Depot staff must be able to pull a machine's three control boards out at the back in one piece. Design the carrier for them; 500 a year.

Datum: x = 0 at the machine's middle, y = 0 at its front, z = 0 at the bench. The carrier slides on a flat steel floor at z 8, below a deck whose underside is at z 52. The rear cover's outside is at y 585. Its opening spans x -220.5 to 195.5 and reaches up to z 47, and the carrier must close it. Behind the cover, the deck's rear edge has M4 threads at x -180 and 120, z 56.

Boards (centre x, y; M3 hole pattern):
- power, 150 x 100: (110, 470); 140 x 90
- computer, 100 x 72: (-90, 400); 92 x 64
- axis board, 26 x 150: (-190, 470); two holes, y ± 37

They need 12 mm of air beneath. Together they weigh well under 1 kg. The carrier must be earthed through its screws.

The floor below carries the weight, so the drawer needs no side walls: a flat sheet with one bend is enough. I laser-cut it from 2 mm aluminium, fold it, brush the cut edges for the hands that pull it, and powder coat it with the screw seats masked for earthing.

The floor is 415 mm wide, 0.5 mm clear of the opening on each side, and starts at y 355, 9 mm in front of the computer. The back rises outside the cover to z 63. It overlaps the opening's top edge by 16 mm, and that overlap is where the two M4 screws pass into the deck. Two screws therefore both hold the drawer and shut the machine, but for the 0.5 mm gaps at the sides.

The back lies flat on the cover, and only the sheet's 2 mm edge stands proud, which is too little for fingers to pull by. Two 4.5 mm holes in the back, at x -60 and 40, z 35, therefore take a bought bow handle with 100 mm between its M4 screws, which go in from inside and fill the holes.

Ten 4.2 mm holes take self-clinching standoffs for the boards, so nobody has to reach a nut under the floor.

The model, in CadQuery:

```python
"""Board drawer."""

import cadquery as cq

CLEAR = {1.6: 1.8, 2: 2.4, 2.5: 2.9, 3: 3.4, 4: 4.5, 5: 5.5}
CLINCH = {3: 4.2, 4: 5.4}  # holes for self-clinching nuts and standoffs
DECK_Z = 60
DECK_T = 8
REAR = 583
SHEET = 2
FOOT_H = 6
TRAY_T = 2


def grid(centre, du, dv):
    return [(centre[0] + i * du / 2, centre[1] + j * dv / 2) for i in (-1, 1) for j in (-1, 1)]


BOARD_HOLES = (-37, 37)
POWER_BOARD, POWER_SIZE, COMPUTER, COMPUTER_HOLES, X_BOARD = (110, 470), (150, 100), (-90, 400), (92, 64), (-190, 470)
POWER_HOLES = (POWER_SIZE[0] - 10, POWER_SIZE[1] - 10)
BASE_STANDOFFS = [*grid(POWER_BOARD, *POWER_HOLES), *grid(COMPUTER, *COMPUTER_HOLES), *[(X_BOARD[0], X_BOARD[1] + s) for s in BOARD_HOLES]]
DRAWER_X = (-220, 195)
DRAWER_FRONT = 355
DRAWER_SCREWS = [(x, DECK_Z - DECK_T / 2) for x in (-180, 120)]
DRAWER_HANDLE = [(x, 35) for x in (-60, 40)]  # a bought bow handle, screwed on from inside

TRAY_Z = FOOT_H + TRAY_T

back = REAR + 2 * SHEET
bend = 2 * SHEET  # outside radius of the fold

drawer = (
    cq.Workplane("YZ", origin=(DRAWER_X[0], 0, 0))
    .moveTo(DRAWER_FRONT, TRAY_Z)
    .lineTo(back - bend, TRAY_Z)
    .tangentArcPoint((back, TRAY_Z + bend), relative=False)
    .lineTo(back, DECK_Z + 3)
    .lineTo(back - SHEET, DECK_Z + 3)
    .lineTo(back - SHEET, TRAY_Z + bend)
    .tangentArcPoint((back - bend, TRAY_Z + SHEET), relative=False)
    .lineTo(DRAWER_FRONT, TRAY_Z + SHEET)
    .close()
    .extrude(DRAWER_X[1] - DRAWER_X[0])
)

standoff_holes = (
    cq.Workplane("XY", origin=(0, 0, TRAY_Z))
    .pushPoints(BASE_STANDOFFS)
    .circle(CLINCH[3] / 2)
    .extrude(SHEET)
)
back_holes = (
    cq.Workplane("XZ", origin=(0, back, 0))
    .pushPoints(DRAWER_SCREWS + DRAWER_HANDLE)
    .circle(CLEAR[4] / 2)
    .extrude(SHEET)
)

result = drawer.cut(standoff_holes).cut(back_holes)
```
